- Stiff heart of a gate valve's wedge; rubber is moulded all round it.
- Datum: pipe axis (Y) crosses stem axis (Z), valve shut.
- Body: seats lean 7° each, 9 mm from mid-plane at z = −50; floor at z = −50; pocket 116 mm wide, its two lower corners of 42 mm radius.
- Rubber: 4.2 mm at the seats and 5 mm at the sole, both reaching 0.6 mm past the body's surface; 2 mm elsewhere.
- Stem's nut: plate 52 × 39 × 7 mm, underside at z = 61, 28 mm neck upward; slides in along Y with 1 mm of play inside the rubber.
- Guide shoes at both sides: 14 mm wide, z = −31 to 15, tips at x = ±67; 2 mm walls over a 1 mm rubber bed.
- Loads: 12.6 kN along the pipe, on the seats or shared by the shoes; 14 kN downward from the nut.
- 4,000 a year.

Rubber seals only if what stands behind it stays flat, and the shape has a taper, a slot and two tongues. Ductile iron, sand cast flat and parted on the mid-plane, gives all of it without machining. The casting is blasted and dipped in bonding primer; the rubber is its corrosion protection.

Inside the seat ring each face is dished, leaving an 11 mm web and a 20 mm upright rib. Taken as a plain 11 mm plate across the 100 mm bore, the web sees about 41 MPa at 16 bar, so the metal removed isn't missed.

The T-slot is 58 × 12 mm with a 34 mm opening: the nut's size plus play and 2 mm of rubber a side.

The tongues are 8 mm thick and 40 mm long, which is what the shoes leave. With 6.3 kN, bending is roughly 120 MPa at a 7 mm lever, and 200 MPa at the lower end's 12 mm.

The part in CadQuery (millimetres):

```python
"""Wedge core."""

from math import hypot, radians, sqrt, tan
import cadquery as cq

DRAFT = 1.2
BORE = 100
POCKET_X = 58
POCKET_Y = 24
POCKET_R = 42
SEAT_Y = 9
SEAT_ANGLE = 7
SEAT_FILLET = 3
SIDE_GAP, WEDGE_TOP, WEDGE_CORNER, SQUEEZE = 1.5, 60, 45, 0.6  # the epoxy on the seats adds 0.25 of squeeze
SEAT_RUBBER, SOLE_RUBBER, SKIN, DISH_R, DISH_RIB, WEB = 4.2, 5, 2, 36, 24, 15
LUG = (41, 18, 38, 80)  # half length, half width, bottom, top
SHOE_OUT = 67
SHOE_W = 14
SHOE_L = 46
SHOE_Z = -8
SHOE_DRAFT = 0.6
SHOE_WALL = 2
SHOE_BED = 1
TONGUE_ROOT = 44
BLOCK_Z = 61
BLOCK_W = 52
BLOCK_T = 7
BLOCK_H = 22
NECK_D = 28
SLOT_PLAY = 1


def seat_y(z):
    """Half the gap between the two seats at height z."""
    return SEAT_Y + (z + BORE / 2) * tan(radians(SEAT_ANGLE))


def trough(half, low, top, corner):
    """An upright outline with a flat floor and two round lower corners."""
    return (
        cq.Sketch()
        .push([(0, (low + top) / 2)])
        .rect(2 * half, top - low)
        .reset()
        .vertices("<Y")
        .fillet(corner)
        .reset()
    )


def tongue(less, corner, edge, root=TONGUE_ROOT):
    """The guide on the wedge's +X side, so much smaller all round than the outside of its shoe."""
    outline = cq.Sketch().rect(SHOE_W - 2 * less, SHOE_L - 2 * less).vertices().fillet(corner)
    return (
        cq.Workplane("YZ", origin=(root, 0, SHOE_Z))
        .placeSketch(outline)
        .extrude(SHOE_OUT - less - root, taper=SHOE_DRAFT)
        .faces(">X")
        .edges()
        .fillet(edge)
    )


def gate(seat=0, sole=0, skin=0):
    """The wedge without its tongues, less so much at its seats, at its sole and elsewhere."""
    top, low = WEDGE_TOP - skin, sole - BORE / 2 - SQUEEZE

    # one dish: a segment of a circle with round corners
    dish_r, rib, corner = DISH_R + skin, DISH_RIB / 2 - skin, 5 + skin
    corner_x = rib + corner
    corner_z = sqrt((dish_r - corner) ** 2 - corner_x**2)
    scale = dish_r / hypot(corner_x, corner_z)
    arc_x, arc_z = corner_x * scale, corner_z * scale
    dishes = (
        cq.Workplane("XZ", origin=(0, skin - WEB / 2, 0))
        .moveTo(rib, corner_z)
        .lineTo(rib, -corner_z)
        .tangentArcPoint((arc_x, -arc_z), relative=False)
        .threePointArc((dish_r, 0), (arc_x, arc_z))
        .tangentArcPoint((rib, corner_z), relative=False)
        .close()
        .extrude(POCKET_Y - 6, taper=-10)
        .faces(">Y")
        .edges()
        .fillet(1 + skin)
    )
    dishes = dishes.union(dishes.mirror("YZ"))
    dishes = dishes.union(dishes.mirror("XZ"))

    outline = (
        trough(POCKET_X - SIDE_GAP - skin, low, top, POCKET_R - SIDE_GAP - skin)
        .vertices(">Y")
        .fillet(WEDGE_CORNER - skin)
    )
    left = [(seat - SQUEEZE - seat_y(z), z) for z in (top + 2, low - 2)]
    seats = (
        cq.Workplane("YZ")
        .polyline(left + [(-y, z) for y, z in left[::-1]])
        .close()
        .extrude(POCKET_X + 5, both=True)
    )
    wedge = (
        cq.Workplane("XZ")
        .placeSketch(outline)
        .extrude(POCKET_Y + 5, both=True, taper=DRAFT)
        .intersect(seats)
        .faces("<Y or >Y")
        .edges()
        .fillet(SEAT_FILLET - skin / 2)
    )

    x, y, z0, z1 = LUG
    lug = (
        cq.Sketch()
        .push([(0, (z0 + z1) / 2)])
        .rect(2 * (x - skin), z1 - z0 - 2 * skin)
        .reset()
        .vertices()
        .fillet(6 - skin)
    )
    wedge = wedge.union(
        cq.Workplane("XZ").placeSketch(lug).extrude(y - skin, both=True, taper=DRAFT)
    ).cut(dishes)

    # the T-slot, in which the wedge nut floats along the pipe
    block = BLOCK_W / 2 + SLOT_PLAY + skin
    neck = NECK_D / 2 + SLOT_PLAY + skin
    floor = BLOCK_Z - skin
    ledge = floor + BLOCK_T + SLOT_PLAY + 2 * skin
    mouth = floor + BLOCK_H + 5
    slot = (
        cq.Sketch()
        .polygon(
            [
                (neck, mouth),
                (-neck, mouth),
                (-neck, ledge),
                (-block, ledge),
                (-block, floor),
                (block, floor),
                (block, ledge),
                (neck, ledge),
                (neck, mouth),
            ]
        )
        .vertices("<X or >X")
        .fillet(SLOT_PLAY + skin)
        .reset()
        .vertices(cq.selectors.BoxSelector((-neck - 1, ledge - 1, -1), (neck + 1, ledge + 1, 1)))
        .fillet(1.5)
    )
    return wedge.cut(
        cq.Workplane("XZ")
        .placeSketch(slot)
        .extrude(POCKET_Y, both=True, taper=-DRAFT if skin else 0)  # its rubber lining is flat
    )


def iron_tongue():
    return tongue(SHOE_WALL + SHOE_BED, 3.5, 2)


core = (
    gate(SEAT_RUBBER, SOLE_RUBBER, SKIN)
    .union(iron_tongue())
    .union(iron_tongue().mirror("YZ"))
)

result = core
```
